We need the upright member of a welded track beam, 80 a year. It joins two flanges, each 150 mm wide and 6,000 mm long, whose inner faces lie 130 mm apart. It stands on their centre line over the full length.

Measured from one end, the beam rests on feet at 52.5 mm and then every 655 mm. Outside stiffeners are welded on at 380 mm and then every 655 mm. Cross tubes up to 125 mm high butt against the inner side.

A carriage block on the top flange presses with up to 12 kN in work and 20 kN in a crash, anywhere along the beam. Its steel body is 98 mm long and runs on a rail 38 mm high, on a 35 mm thick seat welded to the flange. The rail's middle is 20 mm outside the upright's centre line. The hall is dry and dusty. We have a saw for flats and a welding shop.

The piece has to carry shear between the flanges and give the cross tubes a flat face to weld to. A plain flat bar of S235 does both: sawn to 6,000 mm, 130 mm high, welded in and painted with the bed.

The worst shear comes when a block stands right beside a foot, so nearly all of the 20 kN passes through one section. At 8 mm thick that is 20,000 / (130 × 8) = 19 MPa, far below the 136 MPa (235 / √3) at which S235 yields in shear.

The rail's offset also bends the bar sideways, with 20,000 × 20 = 400,000 N mm. Spreading at 45° through rail, seat and the 10 mm flange, the load reaches 98 + 2 × (38 + 35 + 10) = 264 mm of the bar. That gives 400,000 / (264 × 8² / 6) = 142 MPa of bending and 20,000 / (264 × 8) = 9.5 MPa of compression. Together they make 152 MPa in a crash, below the 235 MPa yield even without help from the stiffeners and cross tubes.

There are no holes or cut-outs. Everything that meets this bar is welded, and a continuous strip needs only two saw cuts.

CAD program (build123d, mm):

```python
"""Beam web. Its length runs along y and its height along z, with the origin in the middle of the bar; the end from which the brief measures is y = -3000."""

import math
from types import SimpleNamespace as Sizes
from build123d import *

def polar(r, angle):
    return (r * math.cos(math.radians(angle)), r * math.sin(math.radians(angle)))


def both(size):
    return (-size, size)


CENTRE = [(0, 0)]
BED = 6000
BEAM = Sizes(x=300, size=150, flange=10, web=8, z=70)
WEB_HEIGHT = BEAM.size - 2 * BEAM.flange
FOOTED = (Align.CENTER, Align.CENTER, Align.MIN)
ADD = Mode.ADD
CUT = Mode.SUBTRACT


def point(axis, level, u=0.0, v=0.0):
    return Vector({"X": (level, u, v), "Y": (u, level, v), "Z": (u, v, level)}[axis])


def facing(axis, level, u=0.0, v=0.0, way=1, turn=0.0):
    """The place whose z points along the axis (or against it), and whose x is turned from u toward v."""
    return Plane(point(axis, level, u, v), x_dir=point(axis, 0, *polar(1, turn)), z_dir=point(axis, way)).location


def places(axis, level, spots, way=1, frame=Location()):
    return [frame * facing(axis, level, u, v, way) for u, v in spots]


def barrel(axis, d, a, b, at=CENTRE, mode=ADD):
    with Locations(*places(axis, min(a, b), at)):
        Cylinder(d / 2, abs(b - a), align=FOOTED, mode=mode)


def bore(axis, d, a, b, at=CENTRE):
    barrel(axis, d, a, b, at, CUT)


def shape(corners, r=0.0):
    """A polygon; a corner (u, v, r) has a radius of its own."""
    with BuildSketch() as sketch:
        area = sum(a[0] * b[1] - b[0] * a[1] for a, b in zip(corners, [*corners[1:], corners[0]]))
        Polygon(*[c[:2] for c in (corners if area > 0 else corners[::-1])], align=None)
        for c in corners:
            if radius := c[2] if len(c) > 2 else r:
                fillet(sketch.vertices().sort_by_distance((c[0], c[1], 0))[0], radius)
    return sketch.sketch


def oblong(u0, u1, v0, v1, r=0.0):
    return shape([(u0, v0), (u1, v0), (u1, v1), (u0, v1)], r)


def prism(axis, outline, a, b, mode=ADD, taper=0.0):
    """Extrudes an outline from level a to level b."""
    plane = {"X": Plane.YZ.offset(a), "Y": Plane.XZ.offset(-a), "Z": Plane.XY.offset(a)}[axis]
    extrude(outline.moved(plane.location), amount=abs(b - a), dir=point(axis, b - a), taper=taper, mode=mode)


def plate(axis, outline, a, b, holes=()):
    """A flat piece with through holes, given as (diameter, spots)."""
    with BuildPart() as part:
        prism(axis, outline, a, b)
        for d, spots in holes:
            bore(axis, d, a, b, spots)
    return part.part


result = plate('Z', oblong(*both(BEAM.web / 2), *both(BED / 2)), *both(WEB_HEIGHT / 2))
```
